A 2 mm pushrod must be clamped at any point of its length to a servo arm, yet swivel freely as the arm swings 60° each way; this fitting does both, under 65 N at stall and 22 N in steady use. With the arm's top face as zero, the arm is 2.0 mm thick with a reamed 3.0 mm hole, a 0.5 mm washer lies on top, and from below come a 1 mm washer with a 2.2 mm bore and an M2 lock nut 2.2 mm high; an M3 x 2.5 set screw is to hold the rod, and there is 9 mm of room above the arm. It lives outdoors in oil and vibration, at 30,000 a year.

The part is round apart from the rod hole, so it is turned from free-cutting brass, cross-drilled in a jig and nickel plated against weather.

The stud is 2.96 mm across and turns in the 3.0 mm hole. It is 2.65 mm long: arm, washer and 0.15 mm of end play. The lock nut's washer is tightened against the stud's end, so the nut can be tight while the joint still swivels. That end is a narrow ring, less than 0.4 mm wide, so the nut must not be forced.

The rod hole is 2.1 mm and sits low, 2.4 mm above the shoulder, to keep the tipping moment small. At the arm's face the stud bends under 65 N x 2.9 mm, or 74 MPa.

The barrel is 5.3 mm across and 5.9 mm high, with a 4.6 mm waist round the rod hole. Its M3 thread comes from the top, and with a rod clamped the set screw ends just below the rim.

CAD program (CadQuery, mm):

```python
"""Connector. Swivelling pushrod connector; the barrel stands on z = 0, which is the washer's top, 0.5 mm above the arm's top face, and the rod lies along Y."""

import cadquery as cq

ARM_T = 2
BARREL_D = 5.3
BARREL_H = 5.9
WAIST_D = 4.6
WAIST_FROM = 1.1
WAIST_TO = 3.7
ROD_D = 2.1
ROD_Z = 2.4
WASHER_T = 0.5
STUD_D = 3
STUD_THREAD_D = 2
STUD_THREAD_L = 3.6
SET_SCREW_D = 3
SET_SCREW_DEPTH = 4.2
STUD_PLAY = 0.04
STUD_END_PLAY = 0.15
STUD_L = ARM_T + WASHER_T + STUD_END_PLAY

r, waist, stud, end = BARREL_D / 2, WAIST_D / 2, (STUD_D - STUD_PLAY) / 2, -STUD_L - STUD_THREAD_L
connector = (
    cq.Workplane("XZ")
    .polyline([
        (0, end), (STUD_THREAD_D / 2 - 0.25, end), (STUD_THREAD_D / 2, end + 0.25), (STUD_THREAD_D / 2, -STUD_L), (stud, -STUD_L),
        (stud, 0), (r - 0.2, 0), (r, 0.2), (r, WAIST_FROM - 0.2), (waist, WAIST_FROM + 0.15), (waist, WAIST_TO - 0.35), (r, WAIST_TO),
        (r, BARREL_H - 0.3), (r - 0.3, BARREL_H), (0, BARREL_H),
    ])
    .close()
    .revolve(360, (0, 0, 0), (0, 1, 0))
    .faces(">Z").workplane()
    .cskHole(SET_SCREW_D, SET_SCREW_D + 0.4, 90, depth=SET_SCREW_DEPTH)
    .faces(">Z").workplane()
    .hole(2.5, SET_SCREW_DEPTH + 0.9)
)
rod = cq.Workplane("XZ", origin=(0, 0, ROD_Z)).circle(ROD_D / 2).extrude(BARREL_D / 2, both=True)

result = connector.cut(rod)
```
